A fire hose trails over the tail of a robot and runs on three small rollers in a row. I need the shaft that carries them.

The rollers are stainless steel, each 36 mm long with a 13 mm bore, and they turn separately. The shaft sits between two steel side plates 4.76 mm thick, whose inner faces are 55.2 mm either side of the centre. Each plate has a 6.6 mm hole on the shaft's axis for a 16 mm long M6 screw from outside.

When the robot drags the hose with 1,900 N and the line bends 15° over the rollers, they carry about 500 N, possibly all on the middle one. There is water, grit and soot, and nobody will grease it. The quantity is 40 a year.

Stainless rollers on a stainless shaft would gall when dry. Phosphor bronze runs against them in water without grease, so the shaft is the bearing.

I take 12.7 mm bar as it comes, which leaves 0.3 mm in the rollers' bores. It is faced to 110.5 mm to fit between the side plates. The three rollers fill 108 mm and share the remaining 2.5 mm as end play.

With 500 N on the middle roller the bending moment is 500 / 4 x (110.5 - 18) = 11.6 Nm. That gives 57 MPa in a 12.7 mm round, low for this bronze.

Each end has an M6 thread 14 mm deep. The screw reaches 11.2 mm into it, and clamps the side plate against the shaft's end. The shaft therefore stands still and also ties the two plates together.

The model, in CadQuery:

```python
"""Guide pin. It lies along z, from side plate to side plate, with z = 0 midway between them."""

import cadquery as cq

SHEET_5 = 4.76
PITCH = {3: 0.5, 4: 0.7, 5: 0.8, 6: 1, 8: 1.25, 10: 1.5, 12: 1.75, 16: 2}
TAP_DEPTH = {4: 9, 5: 8.5, 6: 14, 8: 16, 10: 24, 12: 27}  # of blind threads
BOX_HALF = 60
BOX_IN = BOX_HALF - SHEET_5


def core_size(d):
    """The stock drill for a thread."""
    size = d - PITCH[d]
    return round(size + 0.001, 1) if size < 13 else round(size * 2) / 2


def tapped(d, z):
    """Blind thread down from z, drilled three pitches deeper."""
    core, depth = core_size(d), TAP_DEPTH[d]
    drill_end = z - depth - 3 * PITCH[d]
    return (
        cq.Workplane("XZ")
        .polyline([
            (0, z),
            (d / 2, z),
            (d / 2, z - depth),
            (core / 2, z - depth),
            (core / 2, drill_end),
            (0, drill_end - 0.3 * core),
        ])
        .close()
        .revolve(360, (0, 0), (0, 1))
    )


thread = tapped(6, BOX_IN)

pin = (
    cq.Workplane("XY")
    .circle(12.7 / 2)
    .extrude(BOX_IN, both=True)
    .faces("|Z")
    .edges()
    .chamfer(0.5)
    .cut(thread)
    .cut(thread.mirror("XY"))
)

result = pin
```
